- Top of the removable front cover of a robot's cabinet. A lift column stands behind it and carries the arm.
- The cover must come off toward the front whatever the lift's height.
- Datum: lift axis x = y = 0, front negative. The cover's walls follow x = -292 in front and y = ±200 at the sides, with 26 mm corner chamfers, and end at x = -103. The roof is welded on them, with its top at z = 1050.
- A sunk well round the column starts at x = -274 and is 304 mm wide. Its side rims, with tops at z = 1048.5, have M4 nuts at x = -122, y = ±166.
- The panels behind have notches from y = ±152 to ±162, as far forward as x = -102 and back to x = -87. This roof locates them there.
- Yearly need: 150.

A closed roof round the column would trap the cover until the arm was taken off. This one is a U, open to the rear, so it draws forward past column and well.

It is a flat 1.5 mm DC01 sheet, laser-cut and brushed. That thickness brings it from the rims at 1048.5 to the roof level of 1050. The front strip is 18 mm wide, and the legs beside the well are 48. The strip is slender, but the cover's front wall carries it along its length once welded.

Each leg ends in a tongue 9 mm wide and 15 long. It enters the next panel's notch with 1 mm of play and slides out again in the direction the cover moves. One M4 screw in each leg holds the roof to the well's rim. The outline's front corners are rounded by 3 mm.

CAD program (CadQuery, mm):

```python
"""Front roof. Open to the rear, so that the cover comes off at any height of the lift."""

import cadquery as cq

SHEET = 1.5
BEND_R = 1.5
CAB_FRONT = -292
CAB_TOP = 1050
CAB_HALF = 200
CAB_CHAMFER = 26
SEAM_X = 103
WELL_X0, WELL_HALF = -274, 152
TONGUE_X, TONGUE_Y = SEAM_X - 15, WELL_HALF + 9  # front and rear roof locate the middle panels by a tongue on each side of the well
ROOF_BOLT_Y, ROOF_BOLT_X = 166, -122
CLEARANCE = {2: 2.4, 2.5: 2.9, 3: 3.4, 4: 4.5, 5: 5.5, 6: 6.6, 8: 9, 10: 11, 12: 13.5}

FRONT_PLAN = [(-SEAM_X, CAB_HALF), (CAB_FRONT + CAB_CHAMFER, CAB_HALF), (CAB_FRONT, CAB_HALF - CAB_CHAMFER),
              (CAB_FRONT, CAB_CHAMFER - CAB_HALF), (CAB_FRONT + CAB_CHAMFER, -CAB_HALF), (-SEAM_X, -CAB_HALF)]

inner = [(WELL_X0, WELL_HALF), (-TONGUE_X, WELL_HALF), (-TONGUE_X, TONGUE_Y), (-SEAM_X, TONGUE_Y)]

roof = (
    cq.Workplane("XY", origin=(0, 0, CAB_TOP))
    .polyline(FRONT_PLAN + [(x, -y) for x, y in inner[::-1]] + inner)
    .close()
    .extrude(-SHEET)
)

# all upright corners ahead of the seam
roof = roof.edges("|Z").filter(lambda e: e.Center().x < -SEAM_X - 1).fillet(BEND_R + SHEET)

roof = (
    roof.faces(">Z")
    .workplane(origin=(0, 0, CAB_TOP))
    .pushPoints([(ROOF_BOLT_X, side * ROOF_BOLT_Y) for side in (-1, 1)])
    .hole(CLEARANCE[4])
)

result = roof
```
